We need the lower half of a hollow carrying handle on a pool robot, the side that the fingers feel.

Datum: centreline, x = 0 at the front pair of fixing points, positive toward the rear, and z = 0 on their faces. The upper half has four bosses that end at z 0: x 0, y ±32 and x 10.5, y ±88, each with a 2.3 mm hole about 9 mm deep. Its edge, which yours must meet, falls from z 3 at the nose, x −14.5, to z −1 at x 12.5. In plan it is a U 228 mm wide, with a finger opening 104 mm wide whose front edge is at x 12.5. Round each leg, at x 42, runs a groove 1 mm wide and 0.8 mm deep, which yours must carry on.

Behind the grip the legs come down on the robot's shell, which at their inner sides rises from x 12, z −26 to x 34, z −3. Its corners round off under the legs: at x 42, y ±110 it has only reached z −13.4. Over the opening leave at least 20 mm for fingers above the scoop's floor at z −35.

When the robot is lifted, up to 200 N may pull forward on this half. It sees sun, chlorine and wet hands. Yearly need: 20,000.

The part completes a hollow section, so it copies the upper half's U in plan and is a trough 2.5 mm thick, open upward. ASA suits sun and chlorine, and moulding gives the curved skin.

The belly rises toward the nose. Over the opening its lowest point is near z −12, which leaves 23 mm for the fingers. The edge they pull on is rounded over 4 mm, the flanks over 5 mm.

Four pillars, 10 mm across at the top, meet the bosses at z 0. Wells from below, 6 mm wide, take the heads of 2.9 mm screws and leave a 2.5 mm seat. A 9.5 mm screw then has 7 mm of thread in the upper half. If all 200 N falls on this piece, each screw sees 50 N across it, which a pull test must confirm.

The legs run out along the shell's shoulder and clear it by 0.3 mm, so they don't hold the handle off its own seats.

CAD program (FreeCAD, mm):

```python
"""Handle underside, drawn in the robot's frame: the brief's datum lies at x = -211.5, z = 221."""

import FreeCAD as App
import Part
from FreeCAD import Vector
from math import copysign, cos, pi, radians, sin, tan

WALL = 2.5
CLEAR_29 = 3.3
DECK, WIDEST_X = 218, -30
SHELL_ROWS = [
    (182.5, -0.062, -199.2, 184.6, 138.8, 6, 3.6, 0.8, 0.6),
    (DECK, 0, -177, 153, 112, 6, 4.2, 0.5, 1),
]
HANDLE_SEAM = (191.4, -0.145)
HANDLE_BELLY = (156.5, -0.265)
HANDLE_NOSE = -226
HANDLE_HALF = 114
HANDLE_WIDEST = -140
HANDLE_FULLNESS = 6
GRIP_ROUND = (3, 5, 4)
GRIP_HEEL = [(-178, 204.8), (-154, 211.7)]  # the lower half runs out along the shell's shoulder
UPRIGHT_SEAM = (-169.5, 1, 0.8)  # x, width and depth
FINGER_X = -199
FINGER_HALF = 52
HANDLE_END = -132
GRIP_SCREWS = [(x, s * y) for s in (-1, 1) for x, y in ((-211.5, 32), (-201, 88))]
GRIP_SEAT = 218.5
GRIP_JOINT = 221


def post(d, z0, z1, draft=0.75, at=(0, 0)):
    """A round pin, d across at z0, narrowing toward z1 by its draft."""
    h = abs(z1 - z0)
    return Part.makeCone(d / 2, d / 2 - h * tan(radians(draft)), h, Vector(*at, z0), Vector(0, 0, z1 - z0))


def hole(d, z0, z1, at=(0, 0)):
    return Part.makeCylinder(d / 2, z1 - z0, Vector(*at, z0))


def across(points, y0=-200, y1=200):
    """A side profile (x, z), drawn straight across; y counts toward the left."""
    corners = [Vector(x, y0, z) for x, z in points]
    return Part.Face(Part.makePolygon(corners + corners[:1])).extrude(Vector(0, y1 - y0, 0))


def spline(points, start, end):
    """A cubic spline through the points, one unit of parameter apart, with these end tangents."""
    last = len(points) - 1
    poles = [points[0], points[0] + start * (1 / 3), *points[1:-1], points[-1] - end * (1 / 3), points[-1]]
    # solve for the inner poles by relaxation
    for _ in range(40):
        for k in range(1, last):
            a = 1 / 4 if k == 1 else 1 / 6
            b = 1 / 4 if k == last - 1 else 1 / 6
            poles[k + 1] = (points[k] - poles[k] * a - poles[k + 2] * b) * (1 / (1 - a - b))
    curve = Part.BSplineCurve()
    curve.buildFromPolesMultsKnots(poles, [4] + [1] * (last - 1) + [4], [float(k) for k in range(last + 1)], False, 3)
    return curve.toShape()


def plan(row, wall, widest):
    """One plan section of a sculpted body."""
    z, tilt, front, rear, half, n_front, n_rear, inward, down = row
    edges, inset = [], wall * inward
    for side in (1, -1):
        points = []
        for k in range(29):
            c, s = side * cos(pi * k / 28), side * sin(pi * k / 28)
            c = cos(pi * k / 28)
            n, reach = (n_rear, rear - inset - widest) if c > 0 else (n_front, widest - front - inset)
            r = (abs(c) ** n + abs(s) ** n) ** (-1 / n)
            x = widest + reach * r * c
            points.append(Vector(x, (half - inset) * r * s, z + tilt * x - wall * down))
        ends = [Vector(0, way * side * (half - inset) * pi / 28, 0) for way in (1, -1)]
        edges.append(spline(points, *ends))
    return Part.Wire(edges)


def skin(rows, wall, widest=WIDEST_X, ruled=False):
    """A body lofted through its rows; with a wall, the room inside."""
    return Part.makeLoft([plan(row, wall, widest) for row in rows], True, ruled, False, 8)


def oval_rows(face, past, front, rear, half, in_front, at_flank):
    """Rows that round off in a quarter oval, from the handle's seam to a face. They begin and end so far past these."""
    up, rows = copysign(1, face[0] - HANDLE_SEAM[0]), []
    (z0, tilt0), (z1, tilt1) = (HANDLE_SEAM[0] - up * past[0], HANDLE_SEAM[1]), (face[0] + up * past[1], face[1])
    for turn in (radians(10 * k) for k in range(9)):
        rise, inset = sin(turn) / sin(radians(80)), 1 - cos(turn) + 0.1 * sin(turn)
        rows.append((z0 + (z1 - z0) * rise, tilt0 + (tilt1 - tilt0) * rise, front + in_front * inset, rear, half - at_flank * inset, HANDLE_FULLNESS, 4, copysign(cos(turn), in_front), up * rise))
    return rows


def handle_half(face, rounding, wall):
    """One half of the U, between its outer skin and the opening for the fingers; with a wall, the room inside."""
    nose, flank, finger = rounding
    outer = oval_rows(face, (bool(wall), 0), HANDLE_NOSE, HANDLE_END + 30, HANDLE_HALF, nose, flank)
    opening = oval_rows(face, (bool(wall) + 0.5, 0.3), FINGER_X, HANDLE_END + 45, FINGER_HALF, -finger, -finger)
    return skin(outer, wall, HANDLE_WIDEST).cut(skin(opening, wall, HANDLE_WIDEST + 3)).Solids[0]


def upright_seam(body):
    x, width, depth = UPRIGHT_SEAM
    return Part.makeBox(width, 250, 45, Vector(x - width / 2, -125, 195)).cut(body(depth))


def grip_body(wall=0):
    return handle_half(HANDLE_BELLY, GRIP_ROUND, wall)


def over_heel():
    (x0, z0), (x1, z1) = GRIP_HEEL
    return across([(-240, 190), (x0 - (x1 - x0), z0 - (z1 - z0)), (x1, z1), (x1 + 1, 235), (-240, 235)])


grip = grip_body().common(over_heel())
grip = grip.cut(upright_seam(grip_body))
grip = grip.cut(grip_body(WALL))

room = grip_body(WALL / 2)
grip = grip.multiFuse([post(10, GRIP_JOINT, 200, -1, at).common(room) for at in GRIP_SCREWS]).removeSplitter()
for at in GRIP_SCREWS:
    grip = grip.cut(post(6, GRIP_SEAT, 200, -1, at))
    grip = grip.cut(hole(CLEAR_29, GRIP_SEAT - 1, GRIP_JOINT + 1, at))

grip = grip.cut(skin(SHELL_ROWS, -0.3, ruled=True))

result = grip
Part.show(result)
```
